- Closes a service opening in the top of a palletizing robot's turning brim. A stop pin below is changed through it, perhaps once in years.
- Datum: the turning axis and the flat seat round the opening. Angles count from the middle of the opening.
- Opening: a curved slot on radius 166 mm, 21 wide, with its end centres at ±15°.
- Seat: a milled curved slot on radius 170.5, 30 wide, end centres at ±23°. Its inner wall stands at radius 155.5; outside, the flat ends at radius 180 in the brim's rounded edge, and the brim at 182.
- Two M4 threads, 7 mm deep, on radius 168.5 at ±23°.
- No load but handling. Indoors, cardboard dust, wiped clean.
- Nothing may stand out beyond the brim.
- 400 a year.

This only has to keep dust and fingers out, so a flat 2 mm sheet of DC01 is enough. Laser cutting gives the curved outline without a tool, which suits 400 a year.

The outline follows the seat: a curved slot on radius 168.5, 25 wide. It runs from radius 156 to 181, which leaves 0.5 mm to the seat's inner wall and 1 mm to the brim's edge. The opening reaches that inner wall, so there is no ledge on the inside. The cover rests on about 4 mm along the outside and on the two ends, where the metal is widest.

The screws go there too. Two Ø4.5 holes at the end centres have their middles about 13 mm from the opening. The narrow gap along the inner wall stays open, so this is a dust cover and not a seal.

The part in CadQuery (millimetres):

```python
"""Hatch cover. The origin is on the turning axis, level with the seat; the middle of the opening lies 60 degrees from +x."""

from math import cos, radians, sin
import cadquery as cq

CLEARANCE = {3: 3.4, 4: 4.5, 5: 5.5, 6: 6.6, 8: 9, 10: 11, 12: 13.5}

HATCH_ANGLE = 60
HATCH_COVER = (168.5, 25, 46)


def polar(r, angle, x=0, y=0):
    return x + r * cos(radians(angle)), y + r * sin(radians(angle))


def curved_slot(r, width, length, angle):
    start, end = angle - length / 2, angle + length / 2
    inner, outer = r - width / 2, r + width / 2
    return (
        cq.Workplane("XY")
        .moveTo(*polar(outer, start))
        .threePointArc(polar(outer, angle), polar(outer, end))
        .threePointArc(polar(width / 2, end + 90, *polar(r, end)), polar(inner, end))
        .threePointArc(polar(inner, angle), polar(inner, start))
        .threePointArc(polar(width / 2, start - 90, *polar(r, start)), polar(outer, start))
        .close()
    )


COVER = 2
HATCH_HOLES = [polar(HATCH_COVER[0], HATCH_ANGLE + way * HATCH_COVER[2] / 2) for way in (1, -1)]

cover = (
    curved_slot(*HATCH_COVER, HATCH_ANGLE)
    .pushPoints(HATCH_HOLES)
    .circle(CLEARANCE[4] / 2)
    .extrude(COVER)
)

result = cover
```
